When a heavy sheet hangs outboard, our rail carriage would tip. Rollers under the rail's flange hold it down, and each needs a holder in the carriage's side plate.

The roller is a bought cam follower, 52 mm in diameter and 24 mm wide. Behind it are a 32 mm shoulder, an eccentric collar 24 mm in diameter and 17 mm long, and a 20 mm stud that ends 40.5 mm from the shoulder. The stud lies 1 mm off the collar's axis; turning it sets the roller's height. Its nut is 10 mm thick.

The side plate is 12 mm thick and can be cut and tapped to suit. The collar's axis lies 74.5 mm above the plate's lower edge. The rail's edge is 22 mm inward from the plate's outer face. A roller takes up to 2.5 kN upright. It must go in from outside with the carriage already on its rails. 400 a year, for dusty halls.

Fitting from outside decides the shape. The 60 mm spigot is larger than the 52 mm roller, so roller and holder pass through the plate's hole together. A 110 mm flange, 10 mm thick, stays outside and takes two M10 bolts, 42 mm to either side of the axis.

The spigot is 18 mm long, so it fills the 12 mm plate and stops 4 mm short of the rail. The roller's shoulder seats on its end. The bore is 24 mm for the collar, then 23 mm through the flange, which clears the 20 mm stud wherever the eccentric is set. Spigot and flange make 28 mm, leaving 12.5 mm of stud for the nut.

The load acts about 31 mm from the flange's face. Prising over the flange's edge at 55 mm, it pulls the two bolts with only 1.4 kN together. All the main faces are round, so it is turned from S235, drilled and zinc-plated.

The model, in CadQuery:

```python
"""Roller holder."""

import cadquery as cq

CHANNEL = (140, 60, 8)
HOLDER_D = 60
HOLDER_FLANGE = (110, 10)
HOLDER_BOLTS = 42
ROLLER_COLLAR = (24, 17)
CHEEK_T = 12
CHEEK_GAP = 80
CHEEK_OUT = CHEEK_GAP / 2 + CHEEK_T

HOLDER_SPIGOT = CHEEK_OUT - CHANNEL[1] / 2 - 4
ROLLER_HOLDER = (
    (11.5, -HOLDER_FLANGE[1]),
    (HOLDER_FLANGE[0] / 2 - 1, -HOLDER_FLANGE[1]),
    (HOLDER_FLANGE[0] / 2, 1 - HOLDER_FLANGE[1]),
    (HOLDER_FLANGE[0] / 2, 0),
    (HOLDER_D / 2, 0),
    (HOLDER_D / 2, HOLDER_SPIGOT - 1),
    (HOLDER_D / 2 - 1, HOLDER_SPIGOT),
    (ROLLER_COLLAR[0] / 2 + 0.5, HOLDER_SPIGOT),
    (ROLLER_COLLAR[0] / 2, HOLDER_SPIGOT - 0.5),
    (ROLLER_COLLAR[0] / 2, 0),
    (11.5, 0),
)

result = (
    cq.Workplane("XZ")
    .polyline(ROLLER_HOLDER)
    .close()
    .revolve(360, (0, 0, 0), (0, 1, 0))
    .faces("<Z")
    .workplane(origin=(0, 0, -HOLDER_FLANGE[1]))
    .pushPoints([(-HOLDER_BOLTS, 0), (HOLDER_BOLTS, 0)])
    .hole(11)
)
```
